- One sheet of the armature core in a four-pole brushed motor; the finished stack is 40 mm long.
- Shaft: 11 mm, knurled under the stack, which drives it with up to 0.52 N m.
- Magnets: four arcs, each spanning 72°; their inner faces lie on a 36 mm circle round the shaft axis.
- Winding: 13 coils of 4 turns, two coil sides to a slot, in 1.12 mm wire laid in from outside. Slots are lined with 0.25 mm paper.
- Flux: about 0.39 mWb a pole, alternating at 270 Hz at 8,100 rpm.
- Ambient up to 140 °C.
- 8,000,000 a year, 80 to a motor.

Flux that reverses at 270 Hz calls for thin insulated sheet, so this is 0.5 mm electrical steel M400-50A. It comes coated with a varnish that also bonds the stack. At eight million a year it runs in a progressive die, with bore and slots cut at one station to stay concentric.

The outside is 35 mm, for an air gap of 0.5 mm. The 10.94 mm bore is tight on the knurl.

Thirteen teeth with parallel flanks are 2.3 mm wide. About 2.6 of them share a pole's flux, so they carry 0.39 mWb / (2.6 x 2.3 x 40 mm²), or 1.6 T. The ring inside the slots is 3.1 mm deep and works at about the same level.

Slot mouths of 2.2 mm pass the wire with almost its own width to spare. Slot corners are rounded, 1.2 mm at the floor and 0.8 at the top, so the paper lies in without creasing.

The part in CadQuery (millimetres):

```python
"""Lamination. The strip comes coated with a varnish that insulates and bonds the sheets."""

from math import pi, sin, tan
import cadquery as cq

CORE_D = 11
SLOTS = 13
ARMATURE_D = 35
SHEET_T = 0.5
STACK_BORE = CORE_D - 0.06
TOOTH_W = 2.3
SLOT_TOP = 16.2
SLOT_MOUTH = 2.2
SLOT_R = 0.8
SLOT_FLOOR_R = 1.2


def open_slot():
    """A slot between teeth with parallel flanks, open through the rim."""
    apex = (TOOTH_W / 2) / sin(pi / SLOTS)
    half_width = (SLOT_TOP - apex) * tan(pi / SLOTS)
    rim = ARMATURE_D / 2 + 0.5
    return (
        cq.Workplane("XY")
        .polyline([
            (SLOT_TOP, SLOT_MOUTH / 2),
            (SLOT_TOP, half_width),
            (apex, 0),
            (SLOT_TOP, -half_width),
            (SLOT_TOP, -SLOT_MOUTH / 2),
            (rim, -SLOT_MOUTH / 2),
            (rim, SLOT_MOUTH / 2),
        ])
        .close()
        .extrude(SHEET_T)
        .edges("|Z and (>Y or <Y)").fillet(SLOT_R)
        .edges("|Z and <X").fillet(SLOT_FLOOR_R)
    )


slot = open_slot().val()
slots = (
    cq.Workplane("XY")
    .polarArray(0, 0, 360, SLOTS)
    .eachpoint(lambda loc: slot.moved(loc))
)

lamination = (
    cq.Workplane("XY")
    .circle(ARMATURE_D / 2)
    .circle(STACK_BORE / 2)
    .extrude(SHEET_T)
    .cut(slots)
)

result = lamination
```
